The top of an android's torso frame: it joins the neck, both arms and the frame's posts. Datum is the waist's axis, x sideways, y rearward.

Below it stand four posts with M5 threads at x ±49, y −48 and 56. The neck's stem, 20 mm across, stands on top at y −48, with M4 threads at x ±5.5. Two arm brackets, 40 mm square, hang below at x ±86, y −4. Their M4 threads lie ±14 mm in x and ±13 mm in y from those centres. Two 7 mm push rods pass upward at x ±29, y −24, and need 5 mm free at each side and 10 mm fore and aft. The head's cables pass at x 0, y −6 through a snap bushing for a 20 mm hole in a 4 mm panel.

The body's shells leave room from y −60 to 65. Stalled neck drives can pull the stem up with 1,200 N. One a year.

All the neighbours bolt to a level face, so this is a flat plate, laser-cut complete from 6061-T6 with no further holes to drill.

The neck's pull bends the plate. The stem stands between the two front posts, which take 600 N each. The weakest place is the strip ahead of a push rod's slot, about 20 mm wide, 29 mm in from the post. If the post let it tip, 4 mm plate would see 600 × 29 / (20 × 4² / 6) = 326 MPa, past yield at 276. Its clamped end about halves that, so full stall is to be tested.

The slots are 18 x 28 mm with 6 mm corners, and leave the rods 5.5 mm at the sides and 10.5 mm fore and aft. The outline reaches x ±108 to cover the arm brackets, then tapers to the front and rear posts, staying between y −59 and 62.5 to clear the shells.

CAD program (build123d, mm):

```python
"""Shoulder plate."""

from build123d import *

NECK = Vector(0, -48, 528)  # middle of the neck's joint, above the stem; only its y is used here
ARM_Y = -4
CLEARANCE = {3: 3.4, 4: 4.5, 5: 5.5}
PLATE_T = 4
POSTS = [(x, y) for x in (-49, 49) for y in (-48, 56)]
NECK_POST_PITCH = 11
NECK_ROD_X = 29
GROMMET = (20, 17.4, 23, 0.5)  # hole, bore, flange, barb
BRACKET_X = 86
BRACKET_SCREWS = [(x, y) for x in (-14, 14) for y in (-13, 13)]
CUT = Mode.SUBTRACT


def spot(axis, u, v, w):
    return Vector({"x": (w, u, v), "y": (u, w, v), "z": (u, v, w)}[axis])


def both(half):
    """A whole outline from its right half."""
    return half + [(-u, v) for u, v in half[::-1] if u]


def corners(u0, u1, v0, v1):
    return [(u0, v0), (u1, v0), (u1, v1), (u0, v1)]


def outline(axis, points, at, radius=0):
    face = Face(Wire.make_polygon([spot(axis, u, v, at) for u, v in points]))
    return face.fillet_2d(radius, face.vertices()) if radius else face


def pad(axis, points, start, end, mode=Mode.ADD, radius=0):
    extrude(outline(axis, points, start, radius), amount=end - start, dir=spot(axis, 0, 0, 1), mode=mode)


def block(x, y, z, mode=Mode.ADD, radius=0, axis="z"):
    u, v, w = {"x": (y, z, x), "y": (x, z, y), "z": (x, y, z)}[axis]
    pad(axis, corners(*u, *v), *w, mode, radius)


def bosses(axis, spots, d, start, end, mode=Mode.ADD):
    way = spot(axis, 0, 0, 1)
    extrude([Face(Wire.make_circle(d / 2, Plane(spot(axis, u, v, start), z_dir=way))) for u, v in spots], amount=end - start, dir=way, mode=mode)


def holes(axis, spots, d, start, end):
    bosses(axis, spots, d, start, end, CUT)


NECK_POST_SCREWS = [(-NECK_POST_PITCH / 2, 0), (NECK_POST_PITCH / 2, 0)]
SHOULDER_CABLE_HOLE = (0, -6)


def bracket_screws():
    return [(s * BRACKET_X + x, ARM_Y + y) for s in (-1, 1) for x, y in BRACKET_SCREWS]


with BuildPart() as plate:
    pad("z", both([(14, -59), (56, -55), (108, -24), (108, 18), (56, 62.5)]), 0, PLATE_T, radius=5)
    for s in (-1, 1):
        block((s * NECK_ROD_X - 9, s * NECK_ROD_X + 9), (-38, -10), (0, PLATE_T), CUT, 6)
    holes("z", [SHOULDER_CABLE_HOLE], GROMMET[0], 0, PLATE_T)
    holes("z", POSTS, CLEARANCE[5], 0, PLATE_T)
    holes("z", bracket_screws() + [(x, NECK.Y) for x, _ in NECK_POST_SCREWS], CLEARANCE[4], 0, PLATE_T)

result = plate.part
```
